Please design the underside of a small folding quadcopter. Origin on the ground, on the centreline; x right, y to the tail, z up.

- Chassis rim: z 14.8, y -41 to 51, about 46 wide, 73 across the rear hinges. Bosses with 1.1 pilots at (±16, -34), z 25.2; (±23, 18.6) and (±31.5, 40.8), z 14.8.
- Hinge pins, 2 mm, at (±29, 31.7), ending at z 11.7. Each arm's spring presses its eye down at z 14.8, round the pin, with 21 N; at full thrust 14 N of this bears on the heel, 6 inboard.
- Battery: enters from the tail, 35.6 wide, underside z 11.1. Its 20-wide latch barb ends at y 47.5, z 6.8.
- Video board: 1.5 W, underside z 8.3, its heat spreader's z 6.3, holes (±11, -15.5) and (±11, 23.5).
- Camera, 6.5 square, looking down at (0, 36).
- Feet, 8 x 2.2, at (±12, 35), 8 N each.
- Screwdriver access at (±13.6, 43.6) and (±20.3, -22).

Cooling air enters here. 100,000 a year, light.

Nearly everything here is a support at a given height, so I mould one ABS shell with 1.0 walls, parted at the rim, and grow the supports from its floor.

The hinges load it hardest. Each pin stands in a 5.5 post. Ribs 1.0 thick run from the post under the arm's heel, and two more lead the 21 N to the screws before and behind the hinge, so the rim isn't pushed open between them. The front screws sit deep, so their tubes rise 10.4 above the rim to meet the chassis.

Two rails at x ±16.3 carry the battery at z 11.1. A sill at z 7.6 begins 0.2 behind the barb and gives it 0.8 to grip. Four bosses hold the video board. Eighteen slots 1.3 wide lie under it for its heat, and seven more ahead let air into the body. Short tabs above the rim guide the cover into the chassis, and the screwdriver holes go straight through the floor.

The shell would sink where it is much thicker than 1.0. Solid corners round the front tubes would be 4.0 thick, so two 1.0 ribs join each tube to the side and front walls instead, over a 1.0 floor. The floor over each foot would be 2.3 thick, so it is cored 1.3 deep from above. A tab 4 wide would thicken the wall under it to 2.6, so each is split, with its root, into two 1.0 wide.

CAD program (CadQuery, mm):

```python
"""Belly cover."""

import math
import cadquery as cq

WALL = 1.0
DRAFT = 1.0
SLOPE = math.tan(math.radians(DRAFT))
PLAY = 0.2
LEAD_IN = 0.3
PILOT_D = 1.1
CLEAR_D = 1.6
BOSS_D = 3.2
WELL_D, TUBE_D = 3.1, 5.0
SHORT_SCREW = 4
TIP_ROOM = 0.6
BELLY_Z, LUG_Z, KEEL_Z = 3.5, 9.8, 14.8
SEAM_Z = 42
WAIST_X, WAIST_Y = 23.7, -15.8
TAIL = [(20, 49, 5), (0, 50.8, 150)]
TUNNEL_X, TUNNEL_Y = 23, -41
SHOULDER = [(18, 11, 0), (36.5, 26.7, 3), (36.5, 41.6, 3), (17, 49, 0)]
BELLY_IN, BELLY_KNEE_Z = 3.6, 8.5
LIP_H = 2.5  # tabs that guide the belly cover into the chassis
VENT_W = 1.3
SEAT = 1.2
COVER_SCREWS = [(21.8, -74, 38.8), (25.4, -50, 40), (20.3, -22, 35.5), (13.6, 43.6, 41.6)]  # x, y and the z at which the head bears
BELLY_SCREWS = [(16, -34, 24), (23, 18.6, KEEL_Z - SEAT), (31.5, 40.8, KEEL_Z - SEAT)]
REAR_HINGE, REAR_OPEN = (29, 31.7, 14.9), 28.3
PIN_HOLE_D = 2.05
POST_D, POST_RIB_L, POST_RIB_T, POST_RIBS = 5.5, 6.3, 1.0, (125, 180)
REAR_PIN_Z = 11.7
PACK_HALF = 17.8
PACK_Y = (-24, 54.5)
PACK_Z = (11.1, 33.4)
LATCH_W = 20
BARB_Y = 47.5
SILL_Z = 7.6
RAIL_X = 16.3
VIDEO_Y = 4
VIDEO_Z = 8.3
VIDEO_T = 0.8
VIDEO_SCREWS = [(x, VIDEO_Y + y) for x in (-11, 11) for y in (-19.5, 19.5)]
FLOW_Y, FLOW_W = 36, 6.5
FEET, FOOT_D, FOOT_H = [(-12, 35), (12, 35)], 8, 2.2


def both(half):
    """A whole outline, anticlockwise, from its right half."""
    return half + [(-x, y, r) for x, y, r in reversed(half) if x > 0]


def pair(points):
    return [(side * x, *rest) for x, *rest in points for side in (1, -1)]


def oblong(x0, x1, y0, y1, r=0):
    x0, x1 = sorted((x0, x1))
    return [(x0, y0, r), (x1, y0, r), (x1, y1, r), (x0, y1, r)]


def around(x, y, width, length, r=0):
    return oblong(x - width / 2, x + width / 2, y - length / 2, y + length / 2, r)


def moved(corners, inset):
    """The outline with its sides moved inward; inset is a size, or a function of a side's y."""
    sides = []
    for a, b in zip(corners, corners[1:] + corners[:1]):
        way = cq.Vector(b[0] - a[0], b[1] - a[1]).normalized()
        step = inset((a[1] + b[1]) / 2) if callable(inset) else inset
        sides.append((cq.Vector(a[0] - way.y * step, a[1] + way.x * step), way, step))
    out = []
    for (p, u, step), (q, v, _), (_, _, r) in zip(sides[-1:] + sides[:-1], sides, corners):
        turn = u.cross(v).z
        point = p + u * ((q - p).cross(v).z / turn)
        out.append((point.x, point.y, r and max(r - step * math.copysign(1, turn), 0.3)))
    return out


def ring(corners, z):
    """The closed outline at height z, its corners rounded."""
    points, runs = [cq.Vector(x, y, z) for x, y, _ in corners], []
    for before, here, after, (_, _, r) in zip(points[-1:] + points[:-1], points, points[1:] + points[:1], corners):
        u, v = (before - here).normalized(), (after - here).normalized()
        half = u.getAngle(v) / 2
        reach = r / math.tan(half)
        runs.append((here + u * reach, here + (u + v).normalized() * (r / math.sin(half) - r), here + v * reach, r))
    edges = []
    for (start, middle, end, r), following in zip(runs, runs[1:] + runs[:1]):
        if r:
            edges.append(cq.Edge.makeThreePointArc(start, middle, end))
        edges.append(cq.Edge.makeLine(end, following[0]))
    return cq.Wire.assembleEdges(edges)


def lofted(*levels):
    """A straight-sided solid through outlines given as (corners, z)."""
    return cq.Solid.makeLoft([ring(corners, z) for corners, z in levels], True)


def stack(corners, *levels):
    """A solid through one outline at several levels, each (z, inset)."""
    return lofted(*((moved(corners, inset), z) for z, inset in levels))


def drafted(corners, root, tip, slope=SLOPE):
    """A rib, pad or pocket that has this outline at z = tip and widens toward z = root."""
    return stack(corners, (root, -abs(tip - root) * slope), (tip, 0))


def post(x, y, d, root, tip, slope=SLOPE * 0.6):
    """A round boss or cored hole of diameter d at z = tip, widening toward z = root."""
    length, base, way = abs(tip - root), cq.Vector(x, y, root), cq.Vector(0, 0, math.copysign(1, tip - root))
    if slope:
        return cq.Solid.makeCone(d / 2 + length * slope, d / 2, length, base, way)
    return cq.Solid.makeCylinder(d / 2, length, base, way)


def web(start, end, thick, root, tip):
    """A straight rib between two places in plan."""
    origin = cq.Vector(*start[:2])
    run = cq.Vector(*end[:2]) - origin
    rib = drafted(oblong(0, run.Length, -thick / 2, thick / 2), root, tip, SLOPE * 0.6)
    return rib.moved(cq.Location(origin, cq.Vector(0, 0, 1), math.degrees(math.atan2(run.y, run.x))))


def bore(x, y, d, z0, z1):
    return post(x, y, d, z0, z1, 0)


def pilot(x, y, d, mouth, end):
    """A blind hole for a screw or a pin, with a lead-in."""
    return bore(x, y, d, mouth, end).fuse(post(x, y, d, mouth, mouth + math.copysign(LEAD_IN, end - mouth), 0.6))


def twins(*solids):
    """Features of the right side, and the same on the left."""
    return [twin for solid in solids for twin in (solid, solid.mirror("YZ"))]


def group(*solids):
    """Several solids on one workplane."""
    return cq.Workplane().newObject(list(solids))


def screw_well(x, y, mouth, seat):
    """The counterbore and clearance hole of a screw that comes from z = mouth and bears at z = seat."""
    return [post(x, y, WELL_D, mouth, seat), bore(x, y, CLEAR_D, seat, seat + math.copysign(SEAT + 0.5, seat - mouth))]


HULL = both([(TUNNEL_X, TUNNEL_Y, 4), (WAIST_X, WAIST_Y, 0)] + TAIL)
HULL_DRAFT = (SEAM_Z - KEEL_Z) * SLOPE
KEEL = moved(HULL, lambda y: HULL_DRAFT if y < WAIST_Y else -HULL_DRAFT)  # ahead of the waist it leans in, behind it out


def belly_body(wall):
    """The belly cover's outer body, or the room that far inside it."""
    top = KEEL_Z + bool(wall)
    return group(
        stack(KEEL, (BELLY_Z + wall, BELLY_IN + wall * 0.5), (BELLY_KNEE_Z + wall * 0.3, wall + 0.13), (top, wall)),
        stack(both(SHOULDER), (LUG_Z + wall, wall * 0.5 + 1), (LUG_Z + 1.2 + wall * 0.4, wall + 0.1), (top, wall)),
    ).combine()


def battery_mouth():
    """For the pack, and deeper for its latch."""
    return [drafted(oblong(-PACK_HALF - PLAY, PACK_HALF + PLAY, 44, 56), KEEL_Z + 1, PACK_Z[0] - 0.15), drafted(around(0, 50, LATCH_W + 4 * PLAY, 10), KEEL_Z, SILL_Z)]


def belly_wells():
    return [tool for x, y, z in pair(BELLY_SCREWS) for tool in screw_well(x, y, BELLY_Z - 1, z)]


rear_x, rear_y, _ = REAR_HINGE
rib = drafted(oblong(0, POST_RIB_L, -POST_RIB_T / 2, POST_RIB_T / 2), LUG_Z, KEEL_Z)
rear_ribs = [rib.moved(cq.Location(cq.Vector(rear_x, rear_y, 0), cq.Vector(0, 0, 1), REAR_OPEN + angle)) for angle in POST_RIBS]
front_x, front_y, _ = BELLY_SCREWS[0]
inside = (
    group(*twins(post(rear_x, rear_y, POST_D, LUG_Z, KEEL_Z)))
    .combine()
    .union(group(*twins(*rear_ribs)))  # under the eye's heel
    .union(group(*twins(*[web(REAR_HINGE, screw, POST_RIB_T, LUG_Z, KEEL_Z) for screw in BELLY_SCREWS[1:]])))  # lead the hinge's load to its two screws
    .union(group(*twins(drafted(oblong(RAIL_X - 0.5, RAIL_X + 0.5, PACK_Y[0], 52), BELLY_Z, PACK_Z[0], SLOPE * 0.6))))  # battery rails
    .union(drafted(oblong(-LATCH_W / 2, LATCH_W / 2, BARB_Y + PLAY, 52), BELLY_Z, SILL_Z))  # the latch catches behind this
    .union(group(*[post(x, y, BOSS_D + 0.2, BELLY_Z, VIDEO_Z) for x, y in VIDEO_SCREWS]))
    .union(drafted(around(0, FLOW_Y, FLOW_W + 2.2, FLOW_W + 2.2, 1), BELLY_Z, BELLY_Z + WALL + 2.8))
    .union(group(*[post(x, y, TUBE_D + 0.6, BELLY_Z, KEEL_Z) for x, y, _ in pair(BELLY_SCREWS)]))
    # join the front tubes to the side and front walls
    .union(group(*twins(*[web((front_x, front_y), end, WALL, BELLY_Z, BELLY_KNEE_Z - 1) for end in ((28, front_y), (front_x, -46))])))
    .intersect(belly_body(WALL / 2))
)

tabs = [around(0, y, 60, WALL) for y in (0.5, 3.5)] + [around(x, TUNNEL_Y, WALL, 10) for x in (-1.5, 1.5)]  # in narrow pairs, against sink
lips = (
    group(
        stack(KEEL, (BELLY_KNEE_Z - 1.5, WALL + 0.6), (BELLY_KNEE_Z, WALL - 0.3), (KEEL_Z, WALL - 0.3)),
        stack(KEEL, (KEEL_Z, WALL + 0.15), (KEEL_Z + LIP_H, WALL + 0.5)),
    )
    .combine()
    .cut(stack(KEEL, (BELLY_KNEE_Z - 2, WALL + 1.65), (KEEL_Z + LIP_H, WALL + 1.5)))
    .intersect(group(*[drafted(tab, BELLY_Z, KEEL_Z + LIP_H, SLOPE * 0.6) for tab in tabs]))
)

openings = (
    cq.Workplane("XY", origin=(0, 0, BELLY_Z - 2))
    .pushPoints([(3 * i, VIDEO_Y + y) for y in (-8, 8) for i in range(-4, 5)])  # vents under the heat spreader
    .slot2D(13.5, VENT_W, 90)
    .pushPoints([(3 * i, -30) for i in range(-3, 4)])  # air inlets
    .slot2D(8, VENT_W, 90)
    .pushPoints([(0, FLOW_Y)])  # the downward camera looks through here
    .circle(2.4)
    .pushPoints(pair([COVER_SCREWS[-1][:2]]))  # a driver reaches the top cover's rear screws
    .circle(2)
    .pushPoints(pair([COVER_SCREWS[2][:2]]))  # and those behind the front hinges
    .circle((WELL_D + PLAY) / 2)
    .extrude(BELLY_KNEE_Z - BELLY_Z + 3)
)

belly = (
    belly_body(0)
    .cut(belly_body(WALL))
    .union(inside)
    .union(lips)
    .union(group(*[post(x, y, TUBE_D, KEEL_Z, z + SEAT) for x, y, z in pair(BELLY_SCREWS[:1])]))
    .union(group(*[post(x, y, FOOT_D + 0.4, BELLY_Z + 0.5, FOOT_H, 0.15) for x, y in FEET]))
    .cut(group(*[post(x, y, FOOT_D + 0.4 - 2 * WALL, BELLY_Z + 2 * WALL, FOOT_H + WALL) for x, y in FEET]))  # cored from above, against sink
    .cut(group(*belly_wells(), *battery_mouth()))
    .cut(group(*twins(pilot(rear_x, rear_y, PIN_HOLE_D, KEEL_Z, REAR_PIN_Z))))
    .cut(group(*[pilot(x, y, PILOT_D, VIDEO_Z, VIDEO_Z + VIDEO_T - SHORT_SCREW - TIP_ROOM) for x, y in VIDEO_SCREWS]))
    .cut(drafted(around(0, FLOW_Y, FLOW_W + PLAY, FLOW_W + PLAY), KEEL_Z, BELLY_Z + WALL))
    .cut(openings)
)

result = belly
```
